- A fixed stub axle for the rear wheel of a rubber track, outside the hull. Two per vehicle, 50 a year.
- All distances run outward from the vehicle's middle.
- Inboard: a tie tube, bore 16.05, ends at 130.3 and links the axle to its twin. An M5 tensioning screw reaches it fore and aft at 124.5 and moves it.
- Hull plate: 130.5 to 132.0, with a horizontal slot 16.3 high that the axle slides in.
- Seal sleeve: bore 9.8, outside 12, from 176 to 188, bonded on.
- Two 608 bearings (8 × 22 × 7): 188 to 195 and 205 to 212. The axle locates the wheel endways.
- Load: 250 N in any direction at 196.
- It works under silty, brackish water.

This is a cantilever loaded 64 mm from the hull plate, so the diameter grows inward. It is turned from 6061 bar and hard anodised against water and sliding wear.

The bearings sit on 7.99 mm. A 9.76 mm step carries the seal sleeve against a shoulder at 176, and a groove at 212 takes a circlip that keeps the wheel on. Inboard of 176 the shank is 12 mm, then widens to 15 mm near the hull. The highest stress is where the 12 mm shank ends, at 146: 250 × 50 / 170 = 74 MPa, against a yield of 275.

A 15.9 mm spigot slides in the slot and reaches 28 mm into the tie tube. The bending goes into the tube and not into the thin hull plate. A 21 mm collar stands 0.1 mm off the plate and sets the axle's depth. The tensioning screw turns in an M5 thread across the spigot.

CAD program (build123d, mm):

```python
"""Idler axle. z runs outward from the track's middle, which lies 196 mm from the vehicle's middle."""

from build123d import *

SHEET = 1.52
TRACK_X = 196
IDLER_MOUTH = -19
WHEEL_W = 60
WHEEL_BEARING, AXLE_SEATS = (8, 22, 7), (-8, 9)  # 608, and where the two stand from the track's middle
AXLE_CLIP = AXLE_SEATS[1] + WHEEL_BEARING[2]
AXLE_GROOVE = (7.6, 0.9)
AXLE_D, AXLE_END = 12, AXLE_CLIP + 2.2
SEAL_SLEEVE = (9.8, AXLE_D, 12)
SLEEVE_SEATS = -WHEEL_W / 2 - 1, IDLER_MOUTH - 1  # the shoulder that it is bonded against, on a road wheel's axle and on an idler's
TIE_SPIGOT = (15.9, 102)
JACK_X = 124.5
TUB_X = 130.5
TUB_FACE = TUB_X + SHEET
LOW = (Align.CENTER, Align.CENTER, Align.MIN)


def outline(*points, on=Plane.XY):
    """A face through corners (u, v); a third number rounds that corner."""
    with BuildSketch(on) as face:
        Polygon(*[p[:2] for p in points], align=None)
        for p in points:
            if len(p) > 2:
                fillet(face.vertices().sort_by_distance((p[0], p[1], 0))[0], p[2])
    return face.sketch if face.sketch.faces()[0].normal_at().dot(on.z_dir) > 0 else outline(*points[::-1], on=on)


def half_section(*points):
    """Half the section of a round piece, through corners (diameter, z); a third number chamfers that corner."""
    corners = [Vector(p[0] / 2, p[1]) for p in points]
    broken = []
    for k, (p, here) in enumerate(zip(points, corners)):
        near = corners[k - 1], corners[(k + 1) % len(corners)]
        broken += [here + (n - here).normalized() * p[2] for n in near] if len(p) > 2 else [here]
    return outline(*[(v.X, v.Y) for v in broken], on=Plane.XZ)


def boss(d, z0, z1, spots=((0, 0),), on=Plane.XY, mode=Mode.ADD):
    with Locations(*[on.location * Pos(*spot, min(z0, z1)) for spot in spots]):
        Cylinder(d / 2, abs(z1 - z0), align=LOW, mode=mode)


def hole(d, z0, z1, spots=((0, 0),), on=Plane.XY):
    boss(d, z0, z1, spots, on, Mode.SUBTRACT)


def axle_journal(shoulder):
    """The section of an axle from the shoulder of its seal's sleeve outward."""
    d, seat, clip, (groove, width) = WHEEL_BEARING[0] - 0.01, SEAL_SLEEVE[0] - 0.04, AXLE_CLIP, AXLE_GROOVE
    return [(AXLE_D, shoulder), (seat, shoulder), (seat, AXLE_SEATS[0], 0.15), (d, AXLE_SEATS[0]), (d, clip), (groove, clip),
            (groove, clip + width), (d, clip + width), (d, AXLE_END, 0.5), (0, AXLE_END)]


spigot, root, collar = TIE_SPIGOT[0], TIE_SPIGOT[1] - TRACK_X, TUB_FACE + 0.1 - TRACK_X
with BuildPart() as axle:
    revolve(half_section((0, root), (spigot, root, 0.8), (spigot, collar), (21, collar), (21, collar + 2), (15, collar + 2),
                         (AXLE_D, collar + 14), *axle_journal(SLEEVE_SEATS[1])))
    hole(5, -spigot, spigot, [(0, JACK_X - TRACK_X)], Plane.YZ)

result = axle.part
```
